- Closes the bay of three AA cells in a toy robot's back, flush with it.
- Datum: depth from the back's outer face; x and z from the bay's middle, z up.
- Recess: 47.2 x 56.9 mm, 1.5 mm deep, corners of 1 mm, round a bay of 44.4 x 54.1 mm. The largest cells reach up to 1.7 mm deep.
- Above the recess, a pocket 9.4 mm wide runs 1.25 mm behind the 1.8 mm wall. A notch of the same width, 3.5 mm deep from the back's outer face, leads to it from the bay through the recess's ledge.
- An M2.5 thread starts 4.1 mm deep at (8.5, -32.2), in a round hole of 8.7 mm; a way 5.8 mm wide joins it to the recess.
- Contact plates stand against the bay's lower wall, their tops 3.35 mm deep. They must not ride up.
- Toy rules: it opens only with a tool, and the screw stays with it.
- Press: 133 N.
- 200,000 a year; moulds open along one line.

One screw and one hook are the least that hold a door against small fingers. I mould it in ABS as a 1.5 mm plate with a 0.15 mm gap all round. The largest cells lie 0.2 mm under it, so a hard press passes into them before the plate bends far.

At the top a hook 9 mm wide and 1.2 mm thick reaches 1.2 mm behind the wall. The part that reaches lies wholly beyond the plate's edge, so the mould still opens straight. The screw's cup lies below the plate, clear of the cells, on a 5.6 mm neck. It sinks the head of an M2.5 screw, and its floor ends 3.6 mm deep. The 0.5 mm left above the thread takes a nylon washer that keeps the screw captive. A gap of 0.55 mm round the cup admits a fingernail. Inside, a rib along the lower end stops 0.3 mm above the contact plates and holds them down.

The part in OpenSCAD (millimetres):

```openscad
// Battery door.

$fn = 96;

WALL = 1.8;
PLAY = 0.1;
LEDGE = 1.4;
DOOR_T = 1.5;
HOOK_W = 9;
HOOK_L = 1.2;
HOOK_T = 1.2;
CUP_D = 7.6;
CUP_DEPTH = 2.1;
STRIP_T = 0.3;
PIP_H = 0.9;
SPRING_FITTED = 2.3;

// IEC LR6
cells = 3;
long = 50.3;
pitch = 14.8;
middle = 95;
screw = [8.5, 62.8 - middle];

// Half width, bottom and top of the room for the cells
half = cells * pitch / 2;
z1 = (long + PIP_H + SPRING_FITTED) / 2 + STRIP_T;
z0 = -z1;

// Outline of the door, with play all round
door_x = half + LEDGE - 1.5 * PLAY;
door_z = z1 + LEDGE - 1.5 * PLAY;
door_r = 1 - 1.5 * PLAY;

// A block from u0 to u1 and v0 to v1, between two depths below the outer face
module block(u0, u1, v0, v1, top, bottom) {
    translate([u0, v0, top])
        cube([u1 - u0, v1 - v0, bottom - top]);
}

module plate() {
    linear_extrude(DOOR_T)
        offset(r = door_r)
            square([2 * (door_x - door_r), 2 * (door_z - door_r)], center = true);
}

module cup() {
    depth = CUP_DEPTH + DOOR_T;
    neck = CUP_D - 2;
    translate(screw)
        cylinder(d1 = CUP_D, d2 = CUP_D - 2 * depth * tan(1), h = depth);
    block(screw[0] - neck / 2, screw[0] + neck / 2, screw[1], screw[1] + 6, 0, DOOR_T);
}

module hook() {
    bottom = WALL + PLAY + HOOK_T;
    block(-HOOK_W / 2, HOOK_W / 2, z1 - 0.25, door_z, 1, bottom);
    block(-HOOK_W / 2, HOOK_W / 2, z1, z1 + LEDGE + HOOK_L, WALL + PLAY, bottom);
}

module screw_hole() {
    over = 1;
    h = CUP_DEPTH + over;
    translate([screw[0], screw[1], -over])
        cylinder(d1 = 5.3 + 2 * h * tan(1), d2 = 5.3, h = h);
    translate(screw)
        cylinder(d = 2.7, h = 5);
}

// Drawn with z as the depth below the outer face, then stood up
rotate([90, 0, 0])
    difference() {
        union() {
            plate();
            cup();
            hook();
            // keeps the contacts in
            block(1 - half, half - 1, z0 + 0.15, z0 + 1.25, 1, WALL + HOOK_T + 0.05);
        }
        screw_hole();
    }
```
